Needed: the front closure of a hydraulic cylinder, which guides the rod, keeps the oil in and keeps mud out.

The rod is hard chromed, 39.92 mm. Depths are from the barrel's front end. The barrel is 80 mm outside, with an M74 × 1.5 thread for 19 mm and a 70 mm bore from 25.5 mm on. A 6 mm oil port opens in the bore at 42 mm and must stay open in every position. The piston has to stop at 47 mm, against this part. It does so with 81 kN in use and 121 kN in the pressure test at 315 bar. A claw at the rod's end gives some side load. Up to 10 mm may stand out in front of the barrel: with the rod fully in, the eye on its end comes to 10.5 mm from the barrel. The depot has to unscrew it for new seals. 800 a year.

The part is both bearing and end stop. Ductile iron runs well on chrome, so the rod is guided straight in its 40 mm bore, 33 mm of it behind the rod seal. No separate guide ring is needed.

From the front there is a wiper, then a U-cup facing the oil. Outside, an O-ring with a back-up ring sits in a groove at 27 mm depth, past the thread and in the smooth bore.

An 8 mm head stops on the barrel's end. The thread has about 14 mm of full length; 121 kN over half its cylinder is some 73 MPa in shear. The last 10 mm is a nose of 62 mm, so oil from the port flows round it. The piston lands on its end with about 74 MPa in the test.

Two 6 mm holes in the face take a pin wrench. All diameters are turned in one chucking, so seals and guide are concentric.

The model, in FreeCAD:

```python
"""Gland. z runs inward from its front face, which lies 8 mm ahead of the barrel's front end."""

import math
import FreeCAD as App
import Part
from FreeCAD import Vector

BORE, BARREL_D, ROD_D = 70, 80, 40  # bore and rod
GLAND_L, GLAND_HEAD, GLAND_THREAD, GLAND_THREAD_L = 55, 8, 74, 18  # M74 x 1.5
GLAND_NOSE_D, GLAND_NOSE_L, GLAND_PLAY = 62, 10, 0.08
GLAND_GROOVE = (35, 6.1, 64.4)
WIPER_GROOVE, CUP_GROOVE = (2.5, 4, 48), (13, 8, 50)
WRENCH_R, WRENCH_D, WRENCH_DEPTH = 31, 6, 6  # holes for a pin wrench
RELIEF_L, RELIEF_DEPTH = 2.5, 1.2  # between the head and the thread


def section(points):
    """Half the section of a turned piece, as (diameter, z)."""
    corners = [Vector(d / 2, 0, z) for d, z in points]
    return Part.Face(Part.makePolygon(corners + corners[:1]))


def drilled(d, depth, mouth, point=140):
    """The room that a drill leaves, with its point."""
    cone = d / 2 / math.tan(math.radians(point / 2))
    room = Part.makeCylinder(d / 2, depth, mouth)
    return room.fuse(Part.makeCone(d / 2, 0, cone, mouth + Vector(0, 0, depth)))


def groove(start, width, floor, rim):
    """The corners of a square groove in a turned section."""
    return [(rim, start), (floor, start), (floor, start + width), (rim, start + width)]


spigot, thread_end, nose = BORE - GLAND_PLAY, GLAND_HEAD + GLAND_THREAD_L, GLAND_L - GLAND_NOSE_L
outside = [(BARREL_D - 2, 0), (BARREL_D, 1), (BARREL_D, GLAND_HEAD), *groove(GLAND_HEAD, RELIEF_L, GLAND_THREAD - 2 * RELIEF_DEPTH, GLAND_THREAD)[1:],
           (GLAND_THREAD, thread_end - 1), (GLAND_THREAD - 2, thread_end), (spigot, thread_end), *groove(*GLAND_GROOVE, spigot), (spigot, nose - 1), (spigot - 2, nose), (GLAND_NOSE_D, nose), (GLAND_NOSE_D, GLAND_L)]
inside = [(ROD_D + 3, 0), *groove(*WIPER_GROOVE, ROD_D + 3)[:-1], (ROD_D, sum(WIPER_GROOVE[:2])), *groove(*CUP_GROOVE, ROD_D), (ROD_D, GLAND_L - 1), (ROD_D + 2, GLAND_L)]
gland = section(outside + inside[::-1]).revolve(Vector(0, 0, 0), Vector(0, 0, 1), 360)
for x in (-WRENCH_R, WRENCH_R):
    gland = gland.cut(drilled(WRENCH_D, WRENCH_DEPTH, Vector(x, 0, 0)))

result = gland
Part.show(result)
```
